In our toy quadcopter the battery slides into a tunnel from the tail, and nothing latches it. I need a piece on the tunnel's floor that presses the cell against the flat roof. It should hold with roughly 7 N, and never under 3 or over 15, so that it survives bumps and a child can still pull it out.

The cell is 20 mm wide and nominally 7.5 thick, but arrives anywhere from 7.0 to 8.1. Under a nominal cell the gap to the floor is 3.15 mm at the middle of the piece's place. It grows by 0.11 mm for each millimetre toward the tail, because the floor slopes 6°. Ribs leave a place 12.2 wide and 12.6 long, with two 1.6 mm slots along its floor. The piece goes in from above, through a 12.8 × 13.0 window in the roof. 200,000 a year, dry indoor use.

A cell that varies by 1.1 mm needs a soft spring with a long stroke, and EVA sponge is a cheap one. This grade gives 60 kPa at a quarter's squeeze. It comes as self-adhesive sheet and is die-cut, so the shape is a plain square with 1 mm corners.

It is 12 × 12 mm and 4.0 thick. On the 6° slope it takes 12 cos 6° + 4 sin 6° = 12.35 mm of the 12.6 available. The nominal gap squeezes it by 0.85 mm, or 21%, which presses with at most 0.051 MPa × 143 mm² = 7.3 N, less over the floor's slots. With friction near 0.5 at pad and roof, the pull is up to 7 N. I estimate 13 N for the thickest cell and 3.5 N for the thinnest, which the slots may take below 3; to be tested.

The slope eases entry: the squeeze grows from under 0.2 mm at the tail to 1.5 mm.

CAD program (OpenSCAD, mm):

```openscad
// Battery pad.

$fn = 96;

PAD_W = 12;
PAD_L = 12;
PAD_T = 4.0;
PAD_R = 1.0;

module rounded_rectangle(w, l, r) {
    offset(r = r)
        square([w - 2 * r, l - 2 * r], center = true);
}

linear_extrude(height = PAD_T)
    rounded_rectangle(PAD_W, PAD_L, PAD_R);
```
